- Houses a mower's blade motor, keeps water from it and carries off its heat, about 20 W. It moves up and down with the motor.
- Datum: motor axis; z = 0 at the cup's lower rim.
- Motor: 57 mm across, 68 long, face down at z 9. Spigot 15.98 x 1.8, four M4 threads on a 40 mm circle, 8 mm shaft passing down.
- A lip seal 8 x 22 x 7 sits flush with z = 0 and must run true to the shaft.
- Below: a guard, with four 3.9 mm screws at radius 34, at 0°, 90°, 180° and 270°, clamps a bellows flange that reaches from radius 39 to 49 against z = 0.
- Above: a carriage closes the cup at z 127, with four 3.9 mm screws at radius 54, at ±25° and ±135°.
- Up to z 76 nothing may pass radius 47.
- Wet clippings below, dry inside. 40,000 a year.

The motor's heat leaves through its face, so the floor under it has to conduct. Aluminium A380 passes 20 W through 3 mm with under 1 K of difference, and die-casting suits the volume. Paint protects it from wet grass.

The wall is 3 mm thick and starts at a 45 mm radius. With 1° of draft it reaches 47 mm at the top.

The middle of the floor is raised, and its underside lies at z 6. The heads of the motor's screws and their sealing washers fit into this recess and end above the guard. The outer part of the floor stays at z 0 and gives the bellows flange a flat face.

A casting alone can't centre the shaft in its seal. The 22 mm seat and the 16 mm bore for the motor's spigot are therefore milled in one set-up. Holes for the housing screws are cast as leads and drilled to 3.5 mm, in bosses that taper by 3°.

The model, in CadQuery:

```python
"""Motor cup. Die-cast aluminium: it is the blade motor's heat sink.
The cup's lower rim, z = 0 in the brief, lies at z = 76 here."""

import math
import cadquery as cq

WALL = 3
DRAFT = 1
BOSS_D = 8
CUP_R, CUP_Z, MOTOR_Z, MOTOR_PCD = 45, (76, 203), 85, 40
SHIELD_SCREW_R = 34
CARRIAGE_SCREWS = [-135, -25, 25, 135]


def slope(degrees):
    return math.tan(math.radians(degrees))


def polar(r, degrees):
    return r * math.cos(math.radians(degrees)), r * math.sin(math.radians(degrees))


def post(x, y, z0, z1, d, draft):
    """A round column that is d across at z0, and swells toward z1 by the draft."""
    height = abs(z1 - z0)
    return cq.Solid.makeCone(
        d / 2,
        d / 2 + height * slope(draft),
        height,
        cq.Vector(x, y, z0),
        cq.Vector(0, 0, math.copysign(1, z1 - z0)),
    )


def ear_outline(grow=0):
    """A carriage ear, offset outward by grow."""
    return (
        cq.Sketch()
        .rect(14 + 2 * grow, 10 + 2 * grow)
        .vertices(">X")
        .fillet(4.5 + grow)
        .reset()
    )


MOTOR_SCREWS = [polar(MOTOR_PCD / 2, 45 + 90 * k) for k in range(4)]
SHIELD_SCREWS = [polar(SHIELD_SCREW_R, 90 * k) for k in range(4)]
CUP_EARS = [polar(CUP_R + 9, a) for a in CARRIAGE_SCREWS]
CAST_DRAFT, CAST_PILOT, SEAL_SEAT, SHAFT_HOLE, MOTOR_HOLE = 3, 3.5, (22, 7), 16, 4.4

# The motor's face lies on a raised floor, whose underside the disc fans.
(low, high), (seat, deep), under = CUP_Z, SEAL_SEAT, MOTOR_Z - WALL
inside = [
    (SHAFT_HOLE / 2, MOTOR_Z),
    (31, MOTOR_Z),
    (31.4, low + WALL),
    (CUP_R - WALL, low + WALL),
    (CUP_R - WALL + (high - low - WALL) * slope(DRAFT), high),
]
outside = [
    (CUP_R + (high - low) * slope(DRAFT), high),
    (CUP_R, low),
    (27.9, low),
    (27.5, under),
    (seat / 2 + 3.4, under),
    (seat / 2 + 3, low),
    (seat / 2 + 0.5, low),
    (seat / 2, low + 0.5),
    (seat / 2, low + deep),
    (SHAFT_HOLE / 2, low + deep),
]
section = (
    cq.Sketch()
    .polygon(inside + outside + inside[:1])
    .vertices(cq.selectors.BoxSelector((seat / 2 + 1, low + 1, -1), (CUP_R, MOTOR_Z + 1, 1)))
    .fillet(1)
    .reset()
)
cup = cq.Workplane("XZ").placeSketch(section).revolve(360, (0, 0, 0), (0, 1, 0))

# carriage ears, and the bosses under them
ear = (
    cq.Workplane("XY", origin=(CUP_R + 7, 0, high - WALL))
    .placeSketch(
        ear_outline(),
        ear_outline(WALL * slope(CAST_DRAFT)).moved(cq.Location(cq.Vector(0, 0, WALL))),
    )
    .loft(ruled=True)
)
for a in CARRIAGE_SCREWS:
    cup = cup.union(ear.rotate((0, 0, 0), (0, 0, 1), a))
for x, y in CUP_EARS:
    cup = cup.union(cq.Workplane(obj=post(x, y, high - 10, high - 1, BOSS_D, CAST_DRAFT)))

# shield screw bosses
for x, y in SHIELD_SCREWS:
    cup = cup.union(cq.Workplane(obj=post(x, y, low + 13, low + 1, BOSS_D, CAST_DRAFT)))

# motor screw holes
cup = cup.cut(
    cq.Workplane("XY", origin=(0, 0, under))
    .pushPoints(MOTOR_SCREWS)
    .circle(MOTOR_HOLE / 2)
    .extrude(WALL)
)

# shield screw pilots, with the drill's point
cup = cup.cut(
    cq.Workplane("XY", origin=(0, 0, low))
    .pushPoints(SHIELD_SCREWS)
    .circle(CAST_PILOT / 2)
    .extrude(10)
)
for x, y in SHIELD_SCREWS:
    cup = cup.cut(cq.Workplane(obj=post(x, y, low + 10, low + 11, CAST_PILOT, -59)))

# carriage screw pilots
cup = cup.cut(
    cq.Workplane("XY", origin=(0, 0, high - 10))
    .pushPoints(CUP_EARS)
    .circle(CAST_PILOT / 2)
    .extrude(10)
)

result = cup
```
